- Body of a walking robot's foot. It joins the shin to a sprung plunger and holds the switch that the plunger works. Thirty a year.
- Heights from the sole's tip, x outward from the leg.
- Shin: two plates with inner faces 29 mm apart, 26 mm wide, ending at 24; screw holes at 39, x ±7.
- Plunger guide, turned: 9.08 mm shank up to 25.5, with a 12.4 mm flange whose top is at 18.
- Above it an 11 mm clip and the plunger's stem move up to 29.5. The clip is fitted from the side.
- Switch: 13.3 × 5.3 × 10 mm, underside at 31.5, pin 2.8 mm from one side of its middle; posts 2.6 mm across and 1.5 mm long on one face, 3.7 up; leads leave upward at x = 7.3.
- Rubber sole: 33.6 mm collar, its top moving from 18 to 19.8.
- Cover: 19.4 mm wide and 1.6 mm thick, on the outer face, with two screws at 34, y ±7.2. It shuts the pocket and laps the slot in the roof; silicone seals the leads' hole.
- 26 N at the sole, partly sideways; sand.

The foot needs a roofed pocket, a skirt and a tongue in one piece. Printed PA12 gives all three without a mould, which thirty a year wouldn't repay.

The 23 mm wide tongue fills the 29 mm between the shin plates, and their ends rest on the deck at 24. A 38 mm skirt with a 1.6 mm wall surrounds the sole's collar with a 0.6 mm gap and overlaps it by 6 mm, to keep sand out.

The pocket opens outward: a chamber 5 mm high for clip and stem, and above it a 5.7 mm wide slot for the switch. The switch's posts slide in a groove, which fixes its height.

The guide's seat is reamed to 9 mm, so the guide presses in by 0.08 mm. Its flange bears on an 18 mm boss, which takes the foot's load directly.

Screw pilots are 1.7 mm, for thread-forming screws. Recesses behind the shin plates save material.

The model, in CadQuery:

```python
"""Foot housing. Clip and switch slide into a pocket from the outer side, which a cover then shuts."""

import cadquery as cq

SHIN = 174
TAPPING_PILOT = 1.7
LUG_GAP = 29
LEAD_IN = 0.3
SHIN_PLATE_L = 150
FOOT_D, FOOT_LOW, FOOT_DECK, FOOT_TOP, FOOT_WALL = 38, 12, SHIN - SHIN_PLATE_L, 44, 1.6
TONGUE_W, RIB_AT, RIB_T, RIB_FOOT = 23, 11, 2, 15
CORING_H, CORING_SIZE = 31, (19, 10, 4.5)  # behind each shin plate
FOOT_SCREW_H, FOOT_SCREW_X, FOOT_PILOT_L = 39, 7, 9
STEM_TOP = 27.7
GUIDE_SEAT = 9
GUIDE_FLANGE_TOP = 18
SWITCH_SIZE = (13.3, 5.3, 10)
SWITCH_PIN_H = 3.5
SWITCH_POST_D = 2.6
SWITCH_POST_L = 1.5
SWITCH_POST_H = 3.7
SWITCH_PIN_OFF, SWITCH_LEAD_OFF, SWITCH_GAP = 2.8, 4.5, 0.3
SWITCH_LOW = STEM_TOP + SWITCH_GAP + SWITCH_PIN_H
CHAMBER_W, CHAMBER_LOW, CHAMBER_TOP, LEAD_SLOT, PRINT_PLAY = 12.6, 25, 30, 3, 0.2  # the room for clip and stem
HATCH_SCREWS = [(y, 34) for y in (7.2, -7.2)]


def switch_pocket(shrink=0):
    """The section of the foot's pocket: a chamber for clip and stem, and the switch's slot above it."""
    pocket = cq.Sketch()
    for width, top in ((CHAMBER_W, CHAMBER_TOP), (SWITCH_SIZE[1] + 2 * PRINT_PLAY, SWITCH_LOW + SWITCH_SIZE[2] + 2 * PRINT_PLAY)):
        pocket = pocket.push([(0, (CHAMBER_LOW + top) / 2)]).rect(width - 2 * shrink, top - CHAMBER_LOW - 2 * shrink)
    return pocket.reset().clean()


# skirt
foot = (
    cq.Workplane("XY", origin=(0, 0, FOOT_LOW))
    .circle(FOOT_D / 2)
    .extrude(FOOT_DECK - FOOT_LOW)
    .faces(">Z")
    .edges()
    .fillet(1.5)
)
foot = foot.cut(
    cq.Workplane("XY", origin=(0, 0, FOOT_LOW)).circle(FOOT_D / 2 - FOOT_WALL).extrude(FOOT_DECK - FOOT_LOW - 2)
)

# boss for the guide
foot = foot.union(
    cq.Workplane("XY", origin=(0, 0, GUIDE_FLANGE_TOP)).circle(9).extrude(FOOT_DECK - GUIDE_FLANGE_TOP)
)

# tongue between the shin plates
foot = foot.union(
    cq.Workplane("XY", origin=(0, 0, FOOT_DECK)).rect(TONGUE_W, LUG_GAP).extrude(FOOT_TOP - FOOT_DECK)
)
foot = foot.faces(">Z").edges("|X").chamfer(1)

# ribs
for side in (1, -1):
    foot = foot.union(
        cq.Workplane("XZ", origin=(0, side * RIB_AT, 0))
        .polyline([
            (-RIB_FOOT, FOOT_DECK),
            (RIB_FOOT, FOOT_DECK),
            (TONGUE_W / 2 - 1, FOOT_TOP - 1),
            (1 - TONGUE_W / 2, FOOT_TOP - 1),
        ])
        .close()
        .extrude(RIB_T / 2, both=True)
    )

pocket = (
    switch_pocket()
    .push([(SWITCH_SIZE[1] / 2, SWITCH_LOW + SWITCH_POST_H)])  # groove for the switch's posts
    .rect(2 * (SWITCH_POST_L + 2 * PRINT_PLAY), SWITCH_POST_D + PRINT_PLAY)
    .reset()
    .clean()
)
foot = foot.cut(
    cq.Workplane("YZ", origin=(SWITCH_PIN_OFF - SWITCH_SIZE[0] / 2, 0, 0)).placeSketch(pocket).extrude(TONGUE_W)
)
mouth = cq.selectors.BoxSelector(
    (TONGUE_W / 2 - 0.1, -CHAMBER_W / 2 - 0.1, CHAMBER_LOW - 0.1),
    (TONGUE_W / 2 + 0.1, CHAMBER_W / 2 + 0.1, FOOT_TOP - 1),
    boundingbox=True,
)
foot = foot.edges(mouth).chamfer(LEAD_IN)

foot = foot.cut(
    cq.Workplane("XY", origin=(0, 0, CHAMBER_LOW)).circle(CHAMBER_W / 2).extrude(CHAMBER_TOP - CHAMBER_LOW)
)
foot = foot.cut(cq.Workplane("XY").circle(GUIDE_SEAT / 2).extrude(CHAMBER_LOW))

# slot for the switch's leads
foot = foot.cut(
    cq.Workplane("XY", origin=(TONGUE_W / 2, 0, SWITCH_LOW))
    .slot2D(2 * (TONGUE_W / 2 - SWITCH_PIN_OFF - SWITCH_LEAD_OFF) + LEAD_SLOT, LEAD_SLOT)
    .extrude(FOOT_TOP - SWITCH_LOW)
)

foot = foot.cut(
    cq.Workplane("YZ", origin=(TONGUE_W / 2, 0, 0))
    .pushPoints(HATCH_SCREWS)
    .circle(TAPPING_PILOT / 2)
    .extrude(-FOOT_PILOT_L)
)

pilots = (
    cq.Workplane("XZ", origin=(0, -LUG_GAP / 2, 0))
    .pushPoints([(-FOOT_SCREW_X, FOOT_SCREW_H), (FOOT_SCREW_X, FOOT_SCREW_H)])
    .circle(TAPPING_PILOT / 2)
    .extrude(-FOOT_PILOT_L)
)
coring = (
    cq.Workplane("XZ", origin=(0, -LUG_GAP / 2, CORING_H))
    .rect(*CORING_SIZE[:2])
    .extrude(-CORING_SIZE[2])
    .edges("|Y")
    .fillet(2)
)
for tool in (pilots, coring):
    foot = foot.cut(tool).cut(tool.mirror("XZ"))

result = foot
```
